At each end of a slotted air cylinder, two elastic bands that close the slot must be held taut against a pull of a few tens of newtons, before the end cap is fitted and after. Taking distances from the bore axis, the slot points to the front 28° above level; the outer band is 13 mm wide with its outer face at 20.5 mm, and a 2 mm pin, 10 mm long, must pass through both bands. The holder must fit between the barrel's flat end, whose front face lies 22 mm before the axis, and the floor of a cap pocket 7 mm deep; an M4 set screw reaches it from the front, 4 mm below the axis, and locks it against the pocket's wall, which lies 20.1 mm before the axis. The drive needs two, so 2,000 a year.

The bands pull toward the barrel, so the clamp can simply stand on the barrel's end and let their tension hold it there. That needs a flat bridge with two legs, which I laser cut from 4.76 mm stainless 304. This thickness fits the 7 mm pocket and leaves 1.4 mm beside the pin.

The legs stand 13.8 mm apart, 0.4 mm clear of the band on each side. The bridge is 3 mm high and starts at 20.3 mm, so it presses the outer band by 0.2 mm. Its hole is drilled to 1.9 mm and reamed to 1.98 mm, since a drill alone cuts too wide to hold a pin by 0.02 mm, and the 2 mm pin is pressed in.

The upper leg is short. The lower one turns down along the barrel's front to 6.1 mm below the axis, which gives the set screw a flat 4 mm thick to press on once the cap is in place.

CAD program (CadQuery, mm):

```python
"""Band clamp. Straddles the bands, with its pin through both. Their tension holds its legs on the barrel's end, so they are taut before the cap goes on.
The bore's axis lies at y = 0, z = 24, with the front toward -y; x = 0 is the middle of the clamp's thickness.
In the slot's frame, t runs across the slot and n out through it, both from the bore's axis."""

from math import cos, radians, sin
import cadquery as cq

BORE_Z = 24
SLOT_ANGLE = 28  # above level, toward the front
CLAMP_T, CLAMP_N, CLAMP_SPAN, CLAMP_TOP, CLAMP_TOE = 4.76, (20.3, 23.3), 13.8, 10.2, 16.5  # thickness, bridge, gap and upper leg
CLAMP_Y = (-24.1, -20.1)
CLAMP_FOOT = 17.9
DOWEL_TIGHT = 0.02
DOWEL = (2, 10)
SLOT_COS, SLOT_SIN = cos(radians(SLOT_ANGLE)), sin(radians(SLOT_ANGLE))


def slot(t, n):
    """y and z of a point of the slot's frame."""
    return t * SLOT_SIN - n * SLOT_COS, BORE_Z + t * SLOT_COS + n * SLOT_SIN


def slope_at_y(n, y):
    return slot((y + n * SLOT_COS) / SLOT_SIN, n)


def prism(points, thickness):
    """A plate through (y, z) corners, centred on x = 0; a third number rounds that corner."""
    body = cq.Workplane("YZ").polyline([p[:2] for p in points]).close().extrude(thickness / 2, both=True)
    for y, z, *radius in points:
        if radius:
            body = body.edges(cq.selectors.NearestToPointSelector((0, y, z))).fillet(radius[0])
    return body


def clamp_outline():
    (front, back), (under, over), gap = CLAMP_Y, CLAMP_N, CLAMP_SPAN / 2
    knee = slot(-gap, -(back + gap * SLOT_SIN) / SLOT_COS)
    return [(*slot(CLAMP_TOP, CLAMP_TOE), 1), (*slot(CLAMP_TOP, over), 1), (*slope_at_y(over, front), 3), (front, CLAMP_FOOT, 0.5),
            (back, CLAMP_FOOT, 0.5), knee, (*slot(-gap, under), 0.3), (*slot(gap, under), 0.3), (*slot(gap, CLAMP_TOE), 1)]


bridge_top = cq.Plane(origin=(0, *slot(0, CLAMP_N[1])), xDir=(1, 0, 0), normal=(0, -SLOT_COS, SLOT_SIN))
pin_hole = cq.Workplane(bridge_top).circle((DOWEL[0] - DOWEL_TIGHT) / 2).extrude(CLAMP_N[0] - CLAMP_N[1])

result = prism(clamp_outline(), CLAMP_T).cut(pin_hole)
```
